Needed: 600 a year, two for each door of a cleanroom control box.

The door is a pan of 1.2 mm stainless sheet, 630 wide and 405 high. Hinges hold one side and a single latch, at mid height, holds the other. A foam gasket pushes outward all round with 90 N in total. This part must keep the door flat enough to squeeze the gasket evenly; the gasket is compressed by only 1 mm.

- One part lies level with each hinge, centred 129 above or below the door's middle.
- At the hinge side it meets a 12 mm square bar whose inner face is 301.8 from the door's middle. At the latch side, keep 12 clear of the pan's edge wall, whose inner face is at 313.8.
- Depth free behind the skin: 16.6.
- Other fittings start 159 above the middle; the latch needs 15 either side of it.
- The outer face of the door is polished, so no fastener may show.

Each rib takes about half the gasket's push, 45 N spread over 604 mm. A flat strip on the skin would add little, so I fold a channel from 1.2 mm stainless 304, the same sheet as the door, and weld it in with its open side to the skin.

The channel is 56 wide and 13 high. Alone, held at both ends, it would bow by about 0.6 mm, too much of a 1 mm squeeze. Closed by the skin it becomes a box with I near 6,000 mm⁴, and the bow drops to about 0.1 mm.

At 129 from the middle, the 56 width ends at 157, 2 short of the next fittings. The 13 height leaves 3.6 behind it in the pan.

The length is 603.6, so one end meets the hinge bar and can be welded to it. The door's load then passes from the hinges straight into the rib. Both ends are plain, so the part fits either way round.

CAD program (CadQuery, mm):

```python
"""Door rib, drawn lying on its back: the open side, up, goes to the door's skin.

X = 0 is the door's middle; Y = 0 is the rib's own midline, 129 above or below it.
"""

import cadquery as cq

CART_D = 630
BOX_T = 1.2
HINGE_BAR = 12
DOOR_RIB_W, DOOR_RIB_H, DOOR_RIB_L = 56, 13, CART_D - 2 * (BOX_T + HINGE_BAR)


def trough(width, height, r):
    """A bar along X with its two lower edges rounded."""
    return (
        cq.Workplane("XY")
        .box(DOOR_RIB_L, width, height, centered=(True, True, False))
        .edges("|X and <Z")
        .fillet(r)
    )


# Section of a sheet bent with an inside radius of one thickness
rib = trough(DOOR_RIB_W, DOOR_RIB_H, 2 * BOX_T).cut(
    trough(DOOR_RIB_W - 2 * BOX_T, DOOR_RIB_H, BOX_T).translate((0, 0, BOX_T))
)

result = rib
```
